- Keeps a swinging crank in the middle of its hinge, on the lid of a drinks shaker.
- The hinge pin is 5.96 mm thick and held in two fixed cheeks.
- Measured from the crank's side face, the cheek's inner face stands 11.5 mm away, and the same on the other side. One piece goes in each gap.
- The crank swings through 90° at every drink and must not bind.
- A link lies along each side of the crank, in the same gap. With the lid shut, its edge is 7 mm from the hinge pin's axis.
- Side load: only what a knock on the lid gives.
- Wet with juice and rinse water, and never oiled.
- 2,000 a year, two in each product.

With no oil and a wet hinge, the spacer should slide on aluminium by itself. Acetal does, hardly swells in water, and won't scratch the cheeks.

The length is 11.4 mm in a gap of 11.5 mm. That 0.1 mm a side lets the crank swing freely, yet holds the lid's pad central. It counts on well-set cheeks: their M4 screws pass 4.5 mm holes, so a cheek can stand 0.25 mm too far in and jam the spacer. Tighten those screws with a 31 mm block between the cheeks. The 6.1 mm bore slips over the pin with 0.14 mm of play, and the 12 mm outside gives a rubbing face about 3 mm wide all round, and clears the link by 1 mm.

Thickening the crank to fill both gaps would centre it too, but aluminium would then rub on aluminium without oil, and it would take a plate 31 mm thick, most of it cut away. A mould would not pay at 2,000 a year. The spacer is turned from rod, parted off and faced to length.

The model, in CadQuery:

```python
"""Hinge spacer."""

import cadquery as cq

HINGE_D = 6
CRANK_T = 8
CHEEK_Y = 19.5
CHEEK_T = 8

bore = HINGE_D + 0.1
outside = 12
height = CHEEK_Y - (CHEEK_T + CRANK_T) / 2 - 0.1

result = cq.Workplane("XY").circle(outside / 2).circle(bore / 2).extrude(height)
```
